Please draw the clear, watertight cap over a valve actuator's position indicator, a red drum read from two sides.

Datum is the flat top of the actuator's cover, on the drum's axis. The cover has a 43 mm hole there, ringed by an O-ring groove 2.7 mm wide and 1.5 mm deep on a 49 mm mean diameter, with a 2 mm cord. The drum is 40.8 mm across at its foot, and its screw head reaches 25.9 mm. The cover lifts off over the drum with the cap in place.

A separate hood presses the cap down: its bore tapers from 47 mm to 46 mm at the ceiling, 29 mm up, with a recess 55 x 1.5 mm underneath for the cap's edge. The bore's corners are rounded, 1 mm at the recess and 2.5 mm at the ceiling.

It stands on roofs and must survive 1 m of water, about 19 N on the sealed area. Yearly need: 3,000.

The cap must be clear and keep water out, so it is one closed polycarbonate moulding. Sun on a roof yellows plain polycarbonate and makes it brittle, so the grade must be a clear, UV-stabilised one. Under 1 m of water the load is only 0.01 N/mm² × π/4 × 49² = 19 N, and it presses the cap onto its seal, so a 1.5 mm wall is enough.

A flange 54.4 mm across and 1.5 mm thick fills the depth of the hood's recess. The hood can then hold it flat on the cover, squeezing the 2 mm cord to 1.5 mm. The inner edge of the foot is rounded 1.4 mm, which stops just short of the groove, so the O-ring meets a flat face all round.

The inside stays about 1.3 mm clear of the drum and of its screw head. The outside leaves 0.3 mm to the hood. Both walls taper by about 1° to leave the mould. A 0.8 mm radius where wall meets flange avoids a sharp notch at the clamped edge.

CAD program (OpenSCAD, mm):

```openscad
// Indicator dome.

$fn = 192;

HOOD_R = 25.5;
HOOD_H = 31;

r = HOOD_R - 2.3;
top = HOOD_H - 2.3;

function xy(p) = [p[0], p[1]];
function unit(v) = v / norm(v);

// The points that round corner p, between its neighbours a and b
function rounded(a, p, b) =
    let (
        u = unit(xy(a) - xy(p)),
        v = unit(xy(b) - xy(p)),
        half = acos(u * v) / 2,
        centre = xy(p) + unit(u + v) * p[2] / sin(half),
        from = xy(p) + u * p[2] / tan(half) - centre,
        start = atan2(from[1], from[0]),
        sweep = -sign(cross(u, v)) * (180 - 2 * half),
        steps = ceil($fn * abs(sweep) / 360)
    )
    [for (i = [0 : steps]) centre + p[2] * [cos(start + sweep * i / steps), sin(start + sweep * i / steps)]];

// A face through (u, v) points; a third number rounds that corner.
module outline(points) {
    n = len(points);
    polygon([
        for (i = [0 : n - 1])
            each len(points[i]) == 3
                ? rounded(points[(i + n - 1) % n], points[i], points[(i + 1) % n])
                : [points[i]]
    ]);
}

// Revolves (radius, height) points about the axis.
module turn(profile) {
    rotate_extrude() outline(profile);
}

// its foot stays flat over the O-ring's groove
module dome() {
    turn([
        [r - 1.5, 0, 1.4],
        [r + 4, 0],
        [r + 4, 1.5],
        [r, 1.5, 0.8],
        [r - 0.5, top, 3],
        [0, top],
        [0, top - 1.5],
        [r - 2, top - 1.5, 1.5]
    ]);
}

dome();
```
